Design the hollow shaft that carries a joint motor's rotor, a brake lining and a gear's cam at up to 2,600 rpm, with 10.8 N m of motor torque and 5.9 N m of braking, round a 25 mm tube turning at another speed. From its rear end it meets an M35 x 0.75 nut up to 4.5 mm, a 35 mm bearing at 4.5 to 11.5, a fixed brake of at least 39 mm bore at 12.1 to 24.1, the lining's 38.35 mm square hole with corners on a 44 mm circle at 24.2 to 29.4, a rotor hub of 44 mm bore at 31.5 to 37.5, a 45 mm bearing at 39.5 to 46.5, a 40 mm seal lip at 52.4, and at 57 the cam, with a 38 mm pilot 2 mm deep and six M3 screws on a 16.25 mm radius. Hub and rear bearing arrive from the rear, front bearing, seal and cam from the front; 1,000 a year.

The order of fitting sets the profile. Diameters grow from both ends toward a 49 mm collar, which stops the rotor hub on one side and the front bearing on the other.

The material is 42CrMo4 tube, turned, with the seal track hardened and all seats ground in one holding so that cam and bearings share an axis. The 27 mm bore clears the inner tube by 1 mm all round.

- **Brake drive:** a 38.2 mm square with its corners turned to 43 mm, so the 44 mm hub slides over it. A cone leads the lining on.
- **Hub seat:** 44.06 mm, a press fit.
- **Seal track:** 40 mm, smaller than the 45 mm journal, so the bearing is never pressed across it. A ramp in front opens the lip.
- **Cam pilot:** 37.99 mm, with six M3 threads 6.5 mm deep.
- **Rear thread:** ends in a 33.8 mm relief before the bearing seat.

CAD program (build123d, mm):

```python
"""Motor shaft."""

import math
from build123d import *

BREAK, LEAD = 0.3, 0.5  # edge break; lead-in of seats and spigots
K5 = 0.01
CLOSE = 0.01  # on the diameter: the play of the cam pilot and of the rear bearing's seat
PITCH = {2.5: 0.45, 3: 0.5, 4: 0.7, 5: 0.8, 8: 1.25}
TAP_DRILL = {2.5: 2.05, 3: 2.5, 4: 3.3, 5: 4.2, 8: 6.8}
HUB_PRESS = 0.06
DRILL_POINT = 140
FRONT_BEARING = (45, 58, 7)
REAR_BEARING = (35, 47, 7)
SHAFT_SEAL = (40, 58, 5)
SHAFT_L = 57
SHAFT_BORE = 27
NUT_THREAD_L = 4.3
NUT_RELIEF_D = 33.8
NUT_RELIEF = 1.2
NECK_D, NECK_AT, SQUARE_AT, SQUARE_CONE, SQUARE_AF, SQUARE_D = 38, 11.5, 24.1, 1.4, 38.2, 43
HUB_SEAT_D, HUB_SEAT_AT, COLLAR_D, COLLAR_AT, JOURNAL_AT, TRACK_AT = 44, 30, 49, 37.5, 39.5, 47
RAMP_AT, RAMP_L, CAM_PILOT_D = 53.2, 1.7, 38  # a ramp of 30 degrees opens the seal's lip
CAM_SCREWS, CAM_SCREW_R, CAM_THREAD = [60 * k for k in range(6)], 16.25, 6.5
QUENCH_FILLET = 0.5  # inside corner of the hardened seal track
SHAFT_OUT = [((REAR_BEARING[0] - CLOSE) / 2, 0, LEAD), ((REAR_BEARING[0] - CLOSE) / 2, NECK_AT), (NECK_D / 2, NECK_AT, BREAK), (NECK_D / 2, SQUARE_AT),
             (SQUARE_D / 2, SQUARE_AT + SQUARE_CONE), (SQUARE_D / 2, HUB_SEAT_AT), ((HUB_SEAT_D + HUB_PRESS) / 2, HUB_SEAT_AT + LEAD), ((HUB_SEAT_D + HUB_PRESS) / 2, COLLAR_AT),
             (COLLAR_D / 2, COLLAR_AT, BREAK), (COLLAR_D / 2, JOURNAL_AT, BREAK), ((FRONT_BEARING[0] + K5) / 2, JOURNAL_AT), ((FRONT_BEARING[0] + K5) / 2, TRACK_AT, LEAD),
             (SHAFT_SEAL[0] / 2, TRACK_AT, -QUENCH_FILLET), (SHAFT_SEAL[0] / 2, RAMP_AT), ((CAM_PILOT_D - CLOSE) / 2, RAMP_AT + RAMP_L), ((CAM_PILOT_D - CLOSE) / 2, SHAFT_L, BREAK)]
SHAFT_IN = [(SHAFT_BORE / 2, 0, BREAK), (SHAFT_BORE / 2, SHAFT_L, BREAK)]


def polar(radius, angle):
    return radius * math.cos(math.radians(angle)), radius * math.sin(math.radians(angle))


def circle_of(radius, angles, z=0):
    """Places on a bolt circle, each with its x pointing outward."""
    return [Location((*polar(radius, angle), z), (0, 0, angle)) for angle in angles]


def section(outside, inside=()):
    """Half section for a revolve."""
    corners = [*outside, *inside[::-1]]
    with BuildSketch(Plane.XZ) as sketch:
        with BuildLine():
            Polyline(*[corner[:2] for corner in corners], close=True)
        make_face()
        for radius, z, size in (corner for corner in corners if len(corner) == 3):
            vertex = sketch.vertices().sort_by_distance((radius, z, 0))[0]
            if size > 0:
                chamfer(vertex, size)
            else:
                fillet(vertex, -size)
    return sketch.sketch


def groove(inner_d, outer_d, z, width):
    return section([(outer_d / 2, z), (outer_d / 2, z + width)], [(inner_d / 2, z), (inner_d / 2, z + width)])


def drilled_depth(size, depth):
    return round(depth + 2.5 * PITCH[size], 1)


def tapped_hole(size, depth):
    """A blind thread from z = 0 down, with its core hole and the drill's point."""
    core, bottom = TAP_DRILL[size] / 2, drilled_depth(size, depth)
    point = core / math.tan(math.radians(DRILL_POINT / 2))
    with BuildPart() as hole:
        revolve(section([(0, 0), (size / 2, 0), (size / 2, -depth), (core, -depth), (core, -bottom), (0, -bottom - point)]), Axis.Z)
    return hole.part


cam_thread = tapped_hole(3, CAM_THREAD)
with BuildPart() as shaft:
    revolve(section(SHAFT_OUT, SHAFT_IN), Axis.Z)
    revolve(groove(NUT_RELIEF_D, NECK_D, NUT_THREAD_L, NUT_RELIEF), Axis.Z, mode=Mode.SUBTRACT)
    with BuildSketch(Plane.XY.offset(SQUARE_AT)):  # the square that drives the friction disc
        Circle(COLLAR_D / 2)
        Rectangle(SQUARE_AF, SQUARE_AF, mode=Mode.SUBTRACT)
    extrude(amount=HUB_SEAT_AT - SQUARE_AT, mode=Mode.SUBTRACT)
    with Locations(circle_of(CAM_SCREW_R, CAM_SCREWS, SHAFT_L)):
        add(cam_thread, mode=Mode.SUBTRACT)

result = shaft.part
```
